The turning column of a plate handler runs in two angular contact bearings, 40 x 68 x 15 mm, a back-to-back pair made with light preload. They must sit 30 mm apart to carry a tipping moment of 81 N m. This part separates their inner rings.
- A steel outer spacer, 30 mm long, separates the outer rings. Its bore is 61 mm, and it has 0.1 mm of play a side in the housing.
- The inner rings are 50 mm across at their faces. A locknut clamps them against this part.
- The preload must stay as the bearing maker set it, from 15 to 40 °C.
- Bearings and both spacers go into the housing first. The 40 mm spindle is then pressed in blind from above; its end has a 1 mm chamfer.
- 150 are needed a year.

Preload survives only if both spacers have the same length, so this one is turned from C45 tube and then ground to 30 mm together with the outer one. Steel also keeps them equal when warm. An aluminium ring would outgrow the steel one by 30 x 0.0000115 x 25 = 0.009 mm over the temperature range.

The sleeve has a 40.2 mm bore, 0.1 mm a side over the spindle, and is 48 mm outside, so it touches only the inner rings.

A plain sleeve could lie 6.5 mm off centre in the outer spacer, and the spindle would land on its end face. A collar 60 mm across and 4 mm wide, at mid-length, limits this to 0.5 mm, or 0.6 mm with the outer spacer's own play. The spindle's 1 mm chamfer then finds the bore. The collar stays clear of the outer spacer once the spindle has centred the sleeve.

The part in build123d (millimetres):

```python
"""Inner spacer. Its collar centres it in the outer spacer; both are ground to one length, so the locknut gives the bearing pair its preload."""

from build123d import *

SPINDLE_D = 40
BEARING_D = 68
SPACER_H = 30
SPACERS = [(SPINDLE_D + 0.2, 48), (61, BEARING_D - 0.2)]  # bore, outside


def turned(start, steps, bore=0, edge=0):
    """A round body along z, from start through steps of (diameter, end), with its end corners chamfered."""
    starts = [start] + [z for _, z in steps]
    corners = [(d / 2, z) for (d, z1), z0 in zip(steps, starts) for z in (z0, z1)]
    with BuildPart() as body:
        with BuildSketch(Plane.XZ) as section:
            Polygon((bore / 2, start), *corners, (bore / 2, starts[-1]), align=None)
            if edge:
                chamfer([section.vertices().sort_by_distance((*p, 0))[0] for p in (corners[0], corners[-1])], edge)
        revolve(axis=Axis.Z)
    return body.part


stock = 0

bore, outside = SPACERS[0]

result = turned(-stock, [(outside, SPACER_H / 2 - 2), (SPACERS[1][0] - 1, SPACER_H / 2 + 2), (outside, SPACER_H + stock)], bore, 0.5)
```
